Eight equal stand-offs space the plates that carry the track rollers of an underwater robot. They are stacked in pairs: the inner one on a 2.5 mm steel side plate, the outer one on a 6 mm plastic upright, with a 6 mm plastic rail at the end.
- The gaps between side plate and upright, and between upright and rail, are both 38 mm.
- All holes suit M6. An M6 lock nut, 7 mm high, sits behind the side plate; an M6 x 16 screw with a 1.6 mm washer holds the rail.
- The rail must come off without loosening the rest.
- Track tension bends the joint at the side plate with up to 3.2 N m.
- A moving belt passes 17 mm from the stand-off's axis.
- Chlorinated water.
- 1,200 a year.

Since both gaps are 38 mm, one part with a stud at one end and a thread at the other serves in both places. The outer one screws into the inner one through the upright, so taking off the rail's screw leaves the stack standing.

It is turned from 10 mm hexagon bar in 316 stainless. The hexagon stays on as the spanner's grip, and its corners stay well inside the 17 mm to the belt.

The M6 stud is 14 mm long. That passes the side plate and the whole lock nut, or the 6 mm upright with 8 mm left for thread. The tapped end is 12 mm deep, enough for the stud and for the rail's screw.

The flat shoulder takes the bending. It bears on a ring, 10 mm outside and 6.6 mm inside, round the plate's hole. With 3 kN in the stud, this ring starts to open only at 3 x (10² + 6.6²) / (8 x 10) = 5.4 N m, above the 3.2 asked.

The model, in CadQuery:

```python
"""Rail spacer. A stand-off: the inner one is bolted to the side plate, and the outer one screws into it through the upright. Both stay on when a track is changed."""

import math
import cadquery as cq

PITCH = {3: 0.5, 4: 0.7, 5: 0.8, 6: 1, 8: 1.25, 10: 1.5, 12: 1.5, 16: 1.5, 25: 1.5}
EDGE = 0.5  # lead-in chamfer
SPACER_L = 38
SPACER_HEX, SPACER_STUD, SPACER_THREAD = 10, 14, 12


def tan(angle):
    return math.tan(math.radians(angle))


def tapped(d, depth):
    """A blind tapped hole that goes down from z = 0, with its drill point."""
    core, drilled = (d - PITCH[d]) / 2, depth + 2 * PITCH[d]
    points = [(0, -drilled - core / tan(70)), (core, -drilled), (core, -depth), (d / 2, -depth), (d / 2, 0), (0, 0)]
    return cq.Workplane("XZ").polyline(points).close().revolve(360, (0, 0, 0), (0, 1, 0))


# Shoulder on z = 0; the hexagon is left from the bar.
corner = SPACER_HEX / math.sqrt(3)

# The bar is EDGE oversize, so its chamfer leaves EDGE on the corners of the hexagon.
bar = cq.Workplane("XY").circle(corner + EDGE).extrude(SPACER_L).faces("|Z").edges().chamfer(2 * EDGE)
stud = cq.Workplane("XY").circle(3).extrude(-SPACER_STUD).faces("<Z").edges().chamfer(0.6)

spacer = (
    cq.Workplane("XY")
    .polygon(6, 2 * corner)
    .extrude(SPACER_L)
    .intersect(bar)
    .union(stud)
    .cut(tapped(6, SPACER_THREAD).translate((0, 0, SPACER_L)))
)

result = spacer
```
